A fingertip pushes this piece upward to free a drone's battery, which it otherwise locks against a 30 N pull; it rides in the battery's cap and must also snap in by itself. The datum is the frame's catching edge, at the top of a 1 mm floor, with y aft and z up in mm: the case's floor, top at z = 1.1, is notched 6.4 wide from y = -2.5 to its end at y = 3.1, the cap has ledges at z = 1.06 between side ribs 10.2 apart, a guide slot from y = 4.9 to 6.5, an opening 8.2 wide as far as y = 10.6, and stops at z = 3.7. A coil spring of 3.4 outside and 2.6 inside diameter stands at y = 8.4 under a shelf at z = 7.7 and gives 4 N at 5.5 length; the cap's underside lies near z = -0.7; 60,000 a year.

The hook is 6 mm wide and reaches 0.8 mm below the catching edge. The frame's edge bears on it just below the case's floor, and a pull shears it: 30 N over 10.6 mm² is 2.8 MPa, little for PC-ABS. The pull also bends the plate behind the hook, because the guide and the thumb pad take up their 0.1 mm of play before the hook crosses the 0.2 mm to the notch's end: 30 N at 1.65 mm from the plate's middle, over a section modulus of 2.0 mm³, is 25 MPa, and with 3 MPa of tension about 27 MPa. That is about half the yield stress of PC-ABS, so the latch holds. Its leading face slopes by 30°, so pushing the battery in lifts it.

A plate 10 mm wide and 1.1 mm thick rests on the case's floor beside the notch, just clear of the cap's ledges, and can rise 1.5 mm to the stops, 0.7 mm more than the hook needs. A push at one end would tilt so short a plate, so a 1.4 mm upright runs in the guide slot and keeps it level. A peg centres the spring.

The thumb pad stands 2 mm proud of the cap, to be found by touch. It is cored from both sides down to a 1.2 mm web. A plain rectangular core would start only at y = 6.4, behind the pad's sloping front, and leave a solid lump 3.2 mm long and 3.1 mm high ahead of it, which would sink. So the core reaches forward to y = 4.4 between z = 0.2 and z = 1.0, and below that its front follows the slope; that leaves walls of 1.0 to 1.4 mm there. The mould parts through the latch's middle, with half a degree of draft each way, and needs no slides.

CAD program (build123d, mm):

```python
"""Battery latch. The brief's datum lies at y = 49.5, z = 24.5 here; the axes point the same way."""

import math
from build123d import *

RIB = 1.2  # web of the thumb pad
DRAFT = 1.0
SLIDE_DRAFT = 0.5
PACK_T = 1.0
PACK_Y = 53.4
LATCH, LATCH_W = [(47.2, 25.6), (60, 25.6), (60, 26.7), (47.2, 26.7)], 10  # y, z
HOOK, HOOK_W = [(47.2, 26), (47.2, 24.75), (49, 23.7), (49.4, 23.7), (49.4, 26)], 6
THUMB, THUMB_W = [(52.7, 26), (52.7, 23.6), (54.2, 23.6), (55, 21.8, 0.6), (60, 21.8, 0.8), (60, 26)], 8  # 2 proud of the cap
THUMB_CORE = [(53.8, 25.6, 0.4), (53.8, 24.6, 0.4), (55, 24.6, 0.4), (55.8, 22.9, 0.4), (59, 22.9, 0.4), (59, 25.6, 0.4)]  # follows the pad's front, so that no lump is left to sink
GUIDE_T, GUIDE_TOP = 1.4, 33.7  # the guide runs in the cap's guide slot
LATCH_PLAY = 0.1
LATCH_TOP = LATCH[-1][1]
LATCH_SPRING_Y, LATCH_PEG = 57.9, (2.2, 1.5)


def tan(degrees):
    return math.tan(math.radians(degrees))


def corner(before, at, after, radius):
    """Start, middle and end of the arc that rounds a corner."""
    u, v = (before - at).normalized(), (after - at).normalized()
    half = math.radians(u.get_angle(v)) / 2
    reach = radius / math.tan(half)
    return at + u * reach, at + (u + v).normalized() * (radius / math.sin(half) - radius), at + v * reach


def outline(points, plane=Plane.XY, inset=0.0):
    """A closed outline through corners (x, y) or (x, y, radius), moved inward by inset."""
    if sum(a[0] * b[1] - a[1] * b[0] for a, b in zip(points, [*points[1:], points[0]])) < 0:
        points = points[::-1]
    given, moved, radii = [Vector(p[0], p[1]) for p in points], [], []
    for k, point in enumerate(points):
        u, v = (given[k] - given[k - 1]).normalized(), (given[(k + 1) % len(given)] - given[k]).normalized()
        moved.append(given[k] + Vector(-u.Y - v.Y, u.X + v.X) * (inset / (1 + u.dot(v))))
        radii.append(max(point[2] - math.copysign(1, u.cross(v).Z) * inset, 0.2) if len(point) > 2 else 0)
    turns = [corner(moved[k - 1], at, moved[(k + 1) % len(moved)], radii[k]) if radii[k] else (at,) for k, at in enumerate(moved)]
    with BuildSketch(plane) as sketch:
        with BuildLine():
            for last, turn in zip([turns[-1], *turns], turns):
                Line(last[-1], turn[0])
                if len(turn) > 1:
                    ThreePointArc(*turn)
        make_face()
    return sketch.sketch


def prism(points, start, end, draft=0.0, inset=0.0, plane=Plane.XY):
    """An outline drawn from one height to another; it narrows by the draft on its way."""
    with BuildPart() as part:
        if draft:
            loft([outline(points, plane.offset(start), inset), outline(points, plane.offset(end), inset + abs(end - start) * tan(draft))], ruled=True)
        else:
            extrude(outline(points, plane.offset(start), inset), end - start, dir=plane.z_dir)
    return part.part


def posts(places, diameter, start, end, draft=0.0, plane=Plane.XY):
    """Round bosses or holes from one height to another; they narrow by the draft on their way."""
    tip = diameter / 2 - abs(end - start) * tan(draft)
    with BuildPart() as part:
        with BuildSketch(Plane.XZ):
            Polygon((0, start), (diameter / 2, start), (tip, end), (0, end), align=None)
        revolve(axis=Axis.Z)
    return [plane.location * Pos(x, y) * part.part.solid() for x, y in places]


front = PACK_Y + PACK_T + LATCH_PLAY
guide = [(front, LATCH_TOP - 0.5), (front + GUIDE_T, LATCH_TOP - 0.5), (front + GUIDE_T, GUIDE_TOP, 0.3), (front, GUIDE_TOP, 0.3)]
with BuildPart() as latch:
    for way in (1, -1):
        for points, width in ((LATCH, LATCH_W), (THUMB, THUMB_W), (HOOK, HOOK_W), (guide, THUMB_W)):
            add(prism(points, 0, way * width / 2, SLIDE_DRAFT, plane=Plane.YZ))
    for way in (1, -1):
        add(prism(THUMB_CORE, way * RIB / 2, way * THUMB_W / 2, -SLIDE_DRAFT, 0.1, Plane.YZ), mode=Mode.SUBTRACT)
    add(posts([(0, LATCH_SPRING_Y)], LATCH_PEG[0], LATCH_TOP - 0.2, LATCH_TOP + LATCH_PEG[1], 3 * DRAFT))

result = latch.part
```
